One of two equal blades of a drone propeller that turns anticlockwise, seen from above. It swings out by itself when the rotor starts, and folds back for transport.

- Pivot: 22 mm from the rotor's axis, on a 7.96 mm bush.
- Room at the pivot: 7.25 mm between two 23 mm washers, with about 0.25 mm of it left as play. A 14 × 1.5 mm O-ring must take up this play from below and hold a folded blade lightly.
- The hub's centre block stands 12.5 mm inward of the pivot and is 24 mm wide. The blade folds at least 90° either way before it meets the block.
- Neighbouring rotors are 700 mm apart, and their discs must clear by 100 mm.
- A pair lifts 29 N at 3,450 rpm and 70 N at 5,300 rpm, for at most 2.3 N m.
- Outdoor use in damp and sun; 900 a year.

Twist and taper are slow to mill and cost nothing more in a mould, so at 900 a year the blade is moulded in PA6-GF30. It reaches 258 mm from the pivot, for a 560 mm propeller. The chord peaks at 58 mm in plan. Pitch falls from 17° to 6.5°, which is about 200 mm of advance a turn over the outer half. Edges stay 0.9 mm thick so that they fill.

The eye is 24 mm across and 7 mm high, with an 8.1 mm bore and 2° of draft. A ring groove 1 mm deep in each face evens out the wall. The lower one takes the O-ring and squeezes it by a sixth.

At full speed the blade pulls about 1.6 kN: 29 MPa on the bore and 20 MPa in the neck's 81 mm². Lift could add 35 N × 0.16 m / 51 mm³ = 110 MPa of bending there if the pull did not straighten the blade, so a spin test must confirm the neck. Its 20 mm width also lets the blade fold to about 101°.

The part in build123d (millimetres):

```python
"""CCW blade."""

import math
from build123d import *

LEAD_IN = 0.4
PROP_D = 560
PIVOT_R = 22
EYE_D = 24
EYE_T = 7
EYE_DRAFT = 2
BLADE_PLAY = 0.1
EYE_GROOVE, EYE_WEB = (6.5, 9.5), 5  # both faces of the eye are cored out to a level floor between its hub and its rim
BUSH_D = 8
BLADE_NECK, BLADE_LAND, BLADE_CAMBER = 10, 0.9, 0.04
BLADE = [  # from the pivot, leading edge, trailing edge, pitch angle, thickness, share of aerofoil in the section
    (0, 9, -9, 0, 4.8, 0), (10, BLADE_NECK, -BLADE_NECK, 0, 4.8, 0), (15, BLADE_NECK, -BLADE_NECK, 0, 4.8, 0), (30, 13, -22, 10, 4.4, 0.5),
    (50, 17, -36, 17, 4.2, 1), (70, 18, -40, 17, 4, 1), (110, 18, -35, 13, 3.6, 1), (160, 16, -28, 10, 3, 1),
    (210, 13, -21, 8, 2.4, 1), (245, 9, -16, 7, 1.9, 1), (PROP_D / 2 - PIVOT_R, 2, -13, 6.5, 1.5, 1)]


def half_section(points):
    """The (radius, z) outline of a piece that is round about z."""
    with BuildSketch(Plane.XZ) as sketch:
        Polygon(*points, align=None)
    return sketch.sketch


def blade_rows(step=5):
    """The blade's table at even steps, on curves that never overshoot it."""
    rates = [[(v - u) / (b[0] - a[0]) for u, v in zip(a, b)] for a, b in zip(BLADE, BLADE[1:])]
    slopes = [rates[0], *([2 * p * q / (p + q) if p * q > 0 else 0 for p, q in zip(a, b)] for a, b in zip(rates, rates[1:])), rates[-1]]
    count, rows = round(BLADE[-1][0] / step), []
    for i in range(count + 1):
        x = BLADE[-1][0] * i / count
        k = max(j for j in range(len(BLADE) - 1) if BLADE[j][0] <= x)
        h = BLADE[k + 1][0] - BLADE[k][0]
        t = (x - BLADE[k][0]) / h
        rows.append([(1 + 2 * t) * (1 - t) ** 2 * a + t * (1 - t) ** 2 * h * p + t * t * (3 - 2 * t) * b + t * t * (t - 1) * h * q
                     for a, b, p, q in zip(BLADE[k], BLADE[k + 1], slopes[k], slopes[k + 1])])
    return rows


def blade_faces(x, lead, trail, pitch, thick, foil):
    """Control points of a section's upper and lower curve, from the leading to the trailing edge."""
    bar = [(0, 0, 0), (0.02, 1.15, 0), (0.5, 1.14, 0), (0.98, 1.15, 0), (1, 0, 0)]  # along the chord, thickness, camber
    wing = [(0, 0, 0), (0.02, 1, 0.1), (0.35, 1.6, 1.6), (0.7, 0.55, 1.3), (1, 0, 0)]
    curves = []
    for side in (1, -1):
        points = []
        for a, b in zip(bar, wing):
            along, full, camber = (u + foil * (v - u) for u, v in zip(a, b))
            y = lead + along * (trail - lead)
            points.append(Vector(x, y, y * math.tan(math.radians(pitch)) + camber * BLADE_CAMBER * (lead - trail) + side * (BLADE_LAND + full * (thick - BLADE_LAND)) / 2))
        curves.append(points)
    return curves


def blade_eye():
    edge = EYE_D / 2 - EYE_T / 2 * math.tan(math.radians(EYE_DRAFT))
    face = [(0, EYE_T / 2), (EYE_GROOVE[0], EYE_T / 2), (EYE_GROOVE[0] + LEAD_IN, EYE_WEB / 2), (EYE_GROOVE[1] - LEAD_IN, EYE_WEB / 2), (EYE_GROOVE[1], EYE_T / 2), (edge, EYE_T / 2)]
    with BuildPart() as eye:
        revolve(half_section([*[(r, -z) for r, z in face], (EYE_D / 2, -BLADE_LAND / 2), *face[::-1]]), Axis.Z)
    return eye.part


sections = []
for row in blade_rows():
    upper, lower = blade_faces(*row)
    sections.append(Face(Wire([Edge.make_bezier(*upper), Edge.make_line(upper[-1], lower[-1]), Edge.make_bezier(*lower[::-1]), Edge.make_line(lower[0], upper[0])])))
with BuildPart() as blade:
    loft(sections)
    add(blade_eye())
    Cylinder((BUSH_D + BLADE_PLAY) / 2, 2 * EYE_T, mode=Mode.SUBTRACT)

result = blade.part
```
